At the waist of a serving robot, this part caps two upright box tubes, 20 x 40 mm with the long side fore and aft and welded on at x = ±45 mm, and gives the removable upper body its seat. From the point midway between the tubes (y to the rear), the upper body's 112 x 56 mm foot is centred by 6 mm dowels at (±45, 0) and clamped by an M8 rod at (0, -6); a cable plug of 24 x 21 mm section must pass through a 38 mm snap bushing at (30, 54). The skirt round it leaves an opening 179 mm wide, from y = -81 to 91, and must not touch it. A guest leaning on the loaded tray sends 146 N m of forward tipping through the joint; 300 are made a year.

The tipping moment enters near the middle and leaves by the tubes at the sides, so the plate works in twist. I cut it from 6 mm S235, which also welds to the tubes. Its weakest part is the 75 mm web between the front slot and the cable holes: 73,000 N mm / (75 x 6² / 3) = 81 N/mm² of shear, against about 135 at yield, before the foot above it helps.

The rim follows the skirt with 1.5 mm of clearance all round, about 176 x 170 mm, so the skirt hangs free of it.

The rod's hole is tapped M8 and the dowel holes are reamed to 6 mm, both after welding, because the heat would pull them out of place. Two 38 mm holes lie at the rear, one of which takes the bushing, and a slot of 80 x 28 mm lies in front. Powder coating comes last, with the tapped hole and the dowel holes plugged, because it would clog the thread and spoil the fit.

CAD program (CadQuery, mm):

```python
"""Waist plate. Its rim stands clear of the top of the skirt all round."""

import math
import cadquery as cq

SIDES = (1, -1)  # left, right
BASE_WALL = 4
DRAFT = 2  # degrees by which a half shell leans in from its seam
FLOAT = 1.5  # room between the plate's rim and the inside of the skirt
BODY_Y = -18  # the skirt is widest here, ahead of the point midway between the tubes
LEFT = 0
RIGHT = 180
SKIRT_ROWS = [(195, 236, 207, 274, 2.5, 2.9), (300, 220, 193, 255, 2.5, 2.9), (420, 197, 172, 228, 2.4, 2.8), (560, 165, 140, 190, 2.4, 2.8),
              (700, 129, 100, 149, 2.4, 2.6), (780, 106, 77, 126, 2.5, 2.5), (875, 77, 53, 97, 2.5, 2.5)]


def level(rows, y=0):
    """A cage: for each row the front, widest and back point (y, z), then half width and the two fullnesses."""
    return tuple((y - front, z, y, z, y + back, z, half, *full) for z, half, front, back, *full in rows)


SKIRT = level(SKIRT_ROWS, BODY_Y)


def blend(cage, t):
    """The row at t (0 to 1) on the cubic B-spline that the cage controls."""
    knots = [0] * 3 + list(range(len(cage) - 2)) + [len(cage) - 3] * 3
    t *= len(cage) - 3
    k = min(max(int(t), 0), len(cage) - 4)
    rows = cage[k:k + 4]
    for depth in (1, 2, 3):
        shares = [(t - knots[k + j]) / (knots[k + j + 4 - depth] - knots[k + j]) for j in range(depth, 4)]
        rows = [[u + (v - u) * share for u, v in zip(a, b)] for a, b, share in zip(rows, rows[1:], shares)]
    return rows[0]


def skin_point(cage, t, angle, inset=0.0, side=None):
    """The point at t along the body and at an angle round it, inset along the normal. side: the half whose draft it has."""
    if inset:
        round_it = skin_point(cage, t, angle + 0.5, 0, side) - skin_point(cage, t, angle - 0.5, 0, side)
        along_it = skin_point(cage, t + 1e-4, angle, 0, side) - skin_point(cage, t - 1e-4, angle, 0, side)
        return skin_point(cage, t, angle, 0, side) - round_it.cross(along_it).normalized() * inset
    y0, z0, y1, z1, y2, z2, half, n_front, n_back = blend(cage, t)
    c, s = math.cos(math.radians(angle)), math.sin(math.radians(angle))
    n = n_back if s > 0 else n_front
    r = (abs(c) ** n + abs(s) ** n) ** (-1 / n)
    u, v, length = r * c, r * s, math.hypot(y2 - y0, z2 - z0) / 2
    lean = math.tan(math.radians(DRAFT)) * (abs(v) if side is None else r * math.cos(math.radians(angle - side)))
    u, v = (u, v * (1 - lean * half / length)) if side in (LEFT, RIGHT) else (u * (1 - lean * length / half), v)
    y, z = (mid + v * (back - front) / 2 + v * v * ((back + front) / 2 - mid) for front, mid, back in ((y0, y1, y2), (z0, z1, z2)))
    return cq.Vector(half * u, y, z)


def solve(error, low, high):
    """Where error() changes its sign between low and high."""
    for _ in range(30):
        mid = (low + high) / 2
        low, high = (mid, high) if (error(mid) > 0) == (error(low) > 0) else (low, mid)
    return low


PLUG_HOLE = 38


def mirrored(*points):
    return [(sx * x, y) for sx in SIDES for x, y in points]


FLANGE_T = 6
UPRIGHT_X = 45
WAIST_JOINT_Z = 820
WAIST_WINDOW = ((0, -54), (80, 28))
TRUNK_AT = (30, 54)
TIE_AT = (0, -6)
DOWELS = mirrored((UPRIGHT_X, 0))
DOWEL_D = 6


def section(cage, z, inset, arcs):
    """A body's outline at a height, inset along its normal, as a ring of arcs."""
    t = solve(lambda t: skin_point(cage, t, LEFT, inset).z - z, 0.01, 0.99)
    rim = [skin_point(cage, t, 180 * k / arcs, inset).toTuple()[:2] for k in range(2 * arcs + 1)]
    outline = cq.Workplane("XY").moveTo(*rim[0])
    for k in range(0, 2 * arcs, 2):
        outline = outline.threePointArc(rim[k + 1], rim[k + 2])
    return outline.close()


plate = (
    section(SKIRT, WAIST_JOINT_Z, BASE_WALL + FLOAT, 12)
    .pushPoints([TIE_AT]).circle(8 / 2)
    .pushPoints(DOWELS).circle(DOWEL_D / 2)  # reamed
    .pushPoints(mirrored(TRUNK_AT)).circle(PLUG_HOLE / 2)
    .pushPoints([WAIST_WINDOW[0]]).slot2D(*WAIST_WINDOW[1])
    .extrude(FLANGE_T)
)

result = plate
```
